This is the operating front of a hand-worked breaker. X is from the centre line, Z up from the feet, depth forward of the pole cases.

- Neighbouring covers start at X ±159.2; front covers run from Z 6 to 377.
- It passes a door cut-out, X ±155 from Z 25; the door's inside is at 125. Above Z 290 another cover takes over, round a 274 x 74 unit centred at Z 332.
- M4 pillars: X ±146.5, Z 33 (end at 128) and Z 307 (end at 113).
- Handle: X −69, 23 wide tapering to 21.2 in front, face at 138, top at Z 280.5, corners R4; it swings forward about an axis at depth 50, Z 86, and its round tail, R68.5 about that axis, shuts the slot's foot.
- Buttons 31 x 33.5, face at 139, travel 7.3, spring behind: X 31, Z 229 and 177. Reset, 30.5 x 16.5, with a leg down from its lower left corner: (84.5, 169).
- Indicators: (31, 267), (84, 267), (31, 119). A plug with a stem of 6 shuts a hole at (−46, 267).

IP30, flame-retardant, optional locks. 1,000 a year.

Pockets, guides, bosses and windows all belong to one face, so one moulding replaces many brackets. Flame-retardant polycarbonate takes knocks from the handle and insulates.

It is a tray 317.6 wide, 0.4 clear of each neighbour, with its shoulder at 124, just behind the door. A boss 308 wide stands through the cut-out to 140, with 1 mm each side. Walls are about 3 thick and drafted.

The handle's slot is 26 wide, and 25.2 at its back edge, where the handle is 21.6: that leaves 1.8 a side, too little for the 2.5 probe of IP30. At the slot's foot two ribs carry on from its edges and leave about 2.3; set back by 0.3, they would leave about 2.6 and let the probe in. Square corners at the back edge would let it in too, with about 3.4 beside the handle's rounded top, so in the last 4 of the slot's depth they are rounded, to R5.6 at the back, which leaves 1.8 there as well. Further forward the slot's corners stay square, since the hollows beside it would cut rounded ones to sharp edges. A recess beside its top gives fingers room. Each button has a pocket 15.3 deep whose floor carries the spring and stops the button after 7.3. Four ribs guide the reset button.

Bosses reach back to the pillars. Two outlines scored 0.5 deep mark where the face can be cut out for locks, so the plain version stays closed.

CAD program (CadQuery, mm):

```python
"""Fascia. x and z are the brief's X and Z; y runs to the rear, so a depth forward of the pole cases is -y."""

import cadquery as cq


def about(x, z, wide, high):
    return x - wide / 2, x + wide / 2, z - high / 2, z + high / 2


def grown(rect, by):
    return rect[0] - by, rect[1] + by, rect[2] - by, rect[3] + by


SHEET = 3.04
DRAFT = 1
DEEP_DRAFT = 0.6
CLEAR = {3: 3.4, 4: 4.5, 5: 5.5, 6: 6.6, 8: 9, 10: 11}
SIDES = (-1, 1)
BOTTOM = 6
TOP = 377
AXLE = (-90, 119)
CAMSHAFT = (-50, 86)
GRIP_TAIL_R, GRIP_TAIL_Y = 68.5, -54
SHOULDER_Y = -124
FACE_Y = -140
SKIRT_Y = -46
COVER_EDGE_Y = -70
WALL = 3
RIM_WALL = 2.7
FASCIA_HALF = 158.8
COVER_ROWS = (31.5, 307)
SINK, SINK_D = 3.5, 9.5
SHORT_PILLAR = 15
COVER_PILLAR = 70
LONG_PILLAR = 110
BASE_FRONT_Y = SHORT_PILLAR - COVER_PILLAR - SHEET
BOSS_HALF = 154
BOSS_Z = (26, 372.5)
WAIST_Z = 289.5
WAIST_HALF = 104
FACET_FOOT = 42
FACET_DEEP = 9
LOWER_SCREWS, SEAL_SCREWS = ([(s * 146.5, z) for s in SIDES] for z in (33, COVER_ROWS[1]))
SLOT, SLOT_DEEP, SLOT_WALL, CHEEKS_Z = (-82, -56, 32, 282), 18, 2.5, 66
SLOT_R = 5.9  # drawn at the face; concentric with the handle's top corners
BAND, BAND_DEEP, BAND_BEVEL, FINGER_DEEP = (-97, 100, 253, 282), 4, 5, 14
BUTTON_X, OFF_Z, ON_Z, BUTTON_W, BUTTON_H, BUTTON_Y = 31, 229, 177, 31, 33.5, -139
BUTTON_SKIRT = 7
BUTTON_TRAVEL = 7.3
BUTTON_WALL = 2
STEM_HOLE = 6.4
POCKET_Y = BUTTON_Y + BUTTON_SKIRT + BUTTON_TRAVEL
RESET_X, RESET_Z, RESET_W, RESET_H = 84.5, 169, 30.5, 16.5
WINDOW_Z = 267
COUNTER_X = 84
PLUG_X = -46
FLAG_WINDOW = about(BUTTON_X, WINDOW_Z, 31, 14)
COUNTER_WINDOW = about(COUNTER_X, WINDOW_Z, 29, 14)
SPRING_WINDOW = about(BUTTON_X, AXLE[1], 31, 13.5)
PANE, PANE_T, BAND_BACK_Y = (35, 18), 1, FACE_Y + BAND_DEEP + WALL
PANES = [(BUTTON_X, BAND_BACK_Y, WINDOW_Z), (COUNTER_X, BAND_BACK_Y, WINDOW_Z), (BUTTON_X, FACE_Y + WALL, AXLE[1])]
COUNTER_FIELD = about(COUNTER_X, WINDOW_Z + 0.5, 31, 18)
FIELD_DEEP = 0.5
KNOCK_OUTS = [about(x, OFF_Z, 31, 33.5) for x in (RESET_X, 127)]
RESET_GUIDE = 7
UNIT = (-137, 137, 295, 369)
UNIT_BACK = -SHEET - LONG_PILLAR


def front(y=0):
    """Sketches on it are (x, z), and rise toward the operator."""
    return cq.Workplane("XZ", origin=(0, y, 0))


def side(x=0):
    return cq.Workplane("YZ", origin=(x, 0, 0))


def rects(plane, *spans, r=0):
    sketch = cq.Sketch()
    for left, right, bottom, top in spans:
        sketch.push([((left + right) / 2, (bottom + top) / 2)]).rect(abs(right - left), abs(top - bottom))
    if r:
        sketch.reset().vertices().fillet(r)
    return plane.placeSketch(sketch)


def tray_room(left, right, face_y):
    across = rects(front(SKIRT_Y), (left - 40, right + 40, BOTTOM + RIM_WALL, TOP - RIM_WALL))
    return (
        rects(front(SKIRT_Y), grown((left, right, BOTTOM, TOP), -RIM_WALL))
        .extrude(SKIRT_Y - face_y - WALL, taper=DRAFT)
        .edges("not >Y")
        .fillet(1.2)
        .union(across.extrude(SKIRT_Y - COVER_EDGE_Y, taper=DRAFT))
    )


def tray(left, right, face_y):
    """A face with low side walls, and deep ones above and below."""
    return (
        rects(front(SKIRT_Y), (left, right, BOTTOM, TOP))
        .extrude(SKIRT_Y - face_y, taper=DEEP_DRAFT)
        .edges("not >Y")
        .fillet(1)
        .cut(tray_room(left, right, face_y))
    )


def door_boss(bottom, top, facet_end, inset=0, back=0):
    """What stands through the switchboard's door. Its facets are widest at the waist, and run out at facet_end."""
    body = rects(front(SHOULDER_Y + back), grown((-BOSS_HALF, BOSS_HALF, bottom, top), -inset)).extrude(
        SHOULDER_Y + back - FACE_Y - inset, taper=DRAFT
    )
    for s in SIDES:
        crease = (s * WAIST_HALF, FACE_Y + inset, WAIST_Z)
        down = cq.Vector(s * (BOSS_HALF - WAIST_HALF), 0, facet_end - WAIST_Z)
        across = cq.Vector(s * (BOSS_HALF - WAIST_HALF), FACET_DEEP, 0)
        facet = cq.Workplane(cq.Plane(origin=crease, normal=down.cross(across) * s))
        body = body.cut(facet.rect(4 * BOSS_HALF, 4 * BOSS_HALF).extrude(BOSS_HALF))
    return body


def scored(rectangles, boss):
    """Grooves half a millimetre deep that follow the boss's face."""
    deep = -FACET_DEEP - 1
    return (
        rects(front(FACE_Y), *rectangles)
        .extrude(deep)
        .cut(rects(front(FACE_Y), *[grown(rect, -1) for rect in rectangles]).extrude(deep))
        .cut(boss.translate((0, 0.5, 0)))
    )


def band_hollow(wall=0):
    _, right, low, high = grown(BAND, wall)
    floor = FACE_Y + BAND_DEEP + wall
    ends = rects(front(FACE_Y), (SLOT[0], right, low - 1, high + 1)).extrude(FACE_Y - floor, taper=2)
    return (
        side(SLOT[1])
        .polyline([
            (FACE_Y, low),
            (floor, low + BAND_BEVEL + wall / 2),
            (floor, high - BAND_BEVEL - wall / 2),
            (FACE_Y, high),
        ])
        .close()
        .extrude(right + 1 - SLOT[1])
        .intersect(ends)
    )


def button_pockets(wall=0):
    return rects(front(FACE_Y), *[grown(about(BUTTON_X, z, BUTTON_W, BUTTON_H), 0.5 + wall) for z in (OFF_Z, ON_Z)], r=1.5 + wall)


def slot_cheeks():
    """Two deep ribs on the skirt, between which the grip's tail runs, too close for a probe of 2.5."""
    inside, floor = FACE_Y + WALL, BOTTOM + 2
    return (
        rects(front(inside), *[(x, x + s * RIM_WALL, 0, CHEEKS_Z + 2) for s, x in zip(SIDES, SLOT)])
        .extrude(inside - GRIP_TAIL_Y, taper=0.5)
        .cut(rects(side(), (FACE_Y, 0, -1, floor)).extrude(-FASCIA_HALF))
        .cut(rects(side(), (FACE_Y, SHOULDER_Y + 1, -1, BOSS_Z[0] + 2)).extrude(-FASCIA_HALF))
        .cut(side().pushPoints([CAMSHAFT]).circle(GRIP_TAIL_R - 8).extrude(-FASCIA_HALF))
    )


def reset_guides():
    """Four ribs round the reset button; its leg passes between two of them."""
    left, right, low, high = grown(about(RESET_X, RESET_Z, RESET_W, RESET_H), 0.35 + BUTTON_WALL / 2)
    return rects(
        front(FACE_Y + WALL),
        *[about(x, RESET_Z + 2, BUTTON_WALL, 10) for x in (left, right)],
        *[about(RESET_X, z, 18, BUTTON_WALL) for z in (low, high)],
    )


FINGER_ROOM = (BAND[0], SLOT[0] + 1, *BAND[2:])

boss = door_boss(BOSS_Z[0], WAIST_Z, FACET_FOOT)
part = (
    tray(-FASCIA_HALF, FASCIA_HALF, SHOULDER_Y)
    .union(boss)
    .cut(door_boss(BOSS_Z[0], WAIST_Z, FACET_FOOT, WALL, WALL))
)

# Walls behind the band, the handle's slot and the buttons; screw bosses
slot_walls = (SLOT[0] - SLOT_WALL, SLOT[1] + SLOT_WALL, CHEEKS_Z, SLOT[3] + SLOT_WALL)
part = (
    part.union(band_hollow(WALL))
    .union(rects(front(FACE_Y), slot_walls).extrude(-SLOT_DEEP, taper=DRAFT))
    .union(slot_cheeks())
    .union(rects(front(FACE_Y), grown(FINGER_ROOM, SLOT_WALL)).extrude(-FINGER_DEEP - SLOT_WALL, taper=DRAFT))
    .union(button_pockets(SLOT_WALL).extrude(FACE_Y - POCKET_Y - WALL, taper=DEEP_DRAFT))
    .union(reset_guides().extrude(-RESET_GUIDE, taper=DRAFT))
    .union(front(FACE_Y + 2).pushPoints(LOWER_SCREWS).circle((SINK_D + 4) / 2).extrude(-4, taper=DRAFT))
    .union(
        front(FACE_Y + 6)
        .pushPoints(LOWER_SCREWS)
        .circle(5)
        .extrude(FACE_Y + 6 - BASE_FRONT_Y + COVER_PILLAR, taper=DRAFT)
    )
    .union(
        front(SHOULDER_Y + WALL)
        .pushPoints(SEAL_SCREWS)
        .circle(5)
        .extrude(SHOULDER_Y + WALL - UNIT_BACK, taper=DRAFT)
    )
)

# Hollows of the face
part = (
    part.cut(band_hollow())
    .cut(rects(front(FACE_Y + BAND_DEEP), COUNTER_FIELD, r=0.5).extrude(-FIELD_DEEP, taper=DRAFT))
    # The slot is square as deep as the finger recess; behind that its corners follow the handle's
    .cut(rects(front(FACE_Y), SLOT).extrude(-FINGER_DEEP, taper=DRAFT))
    .cut(rects(front(FACE_Y), grown(SLOT, -0.1), r=SLOT_R).extrude(-SLOT_DEEP, taper=DRAFT))
    .cut(rects(front(FACE_Y), FINGER_ROOM).extrude(-FINGER_DEEP, taper=DRAFT))
    .cut(button_pockets().extrude(FACE_Y - POCKET_Y, taper=DEEP_DRAFT))
    .cut(front(FACE_Y).pushPoints(LOWER_SCREWS).circle(SINK_D / 2).extrude(-SINK, taper=DRAFT))
    .cut(scored(KNOCK_OUTS, boss))
)

# Windows and holes
reset_window = about(RESET_X, RESET_Z, RESET_W + 0.6, RESET_H + 0.6)
part = (
    part.cut(
        rects(front(FACE_Y), FLAG_WINDOW, COUNTER_WINDOW, reset_window, r=1)
        .extrude(-BAND_DEEP - WALL, taper=DRAFT)
    )
    .cut(rects(front(FACE_Y), SPRING_WINDOW, r=3).extrude(-WALL, taper=DRAFT))
)
for x, y, z in PANES:
    part = part.cut(rects(front(y), grown(about(x, z, *PANE), 0.25), r=1).extrude(PANE_T, taper=DRAFT))
part = (
    part.cut(rects(front(SHOULDER_Y), grown(UNIT, 1), r=4).extrude(-WALL, taper=DRAFT))
    .cut(front(FACE_Y).pushPoints(LOWER_SCREWS).circle((CLEAR[4] + 0.4) / 2).extrude(-13, taper=DRAFT))
    .cut(
        front(SHOULDER_Y)
        .pushPoints(SEAL_SCREWS)
        .circle((CLEAR[4] + 0.7) / 2)
        .extrude(SHOULDER_Y - UNIT_BACK, taper=DRAFT)
    )
    .cut(
        front(FACE_Y)
        .pushPoints([(BUTTON_X, OFF_Z), (BUTTON_X, ON_Z), (PLUG_X, WINDOW_Z)])
        .circle(STEM_HOLE / 2)
        .extrude(FACE_Y - SKIRT_Y)
    )
)

result = part
```
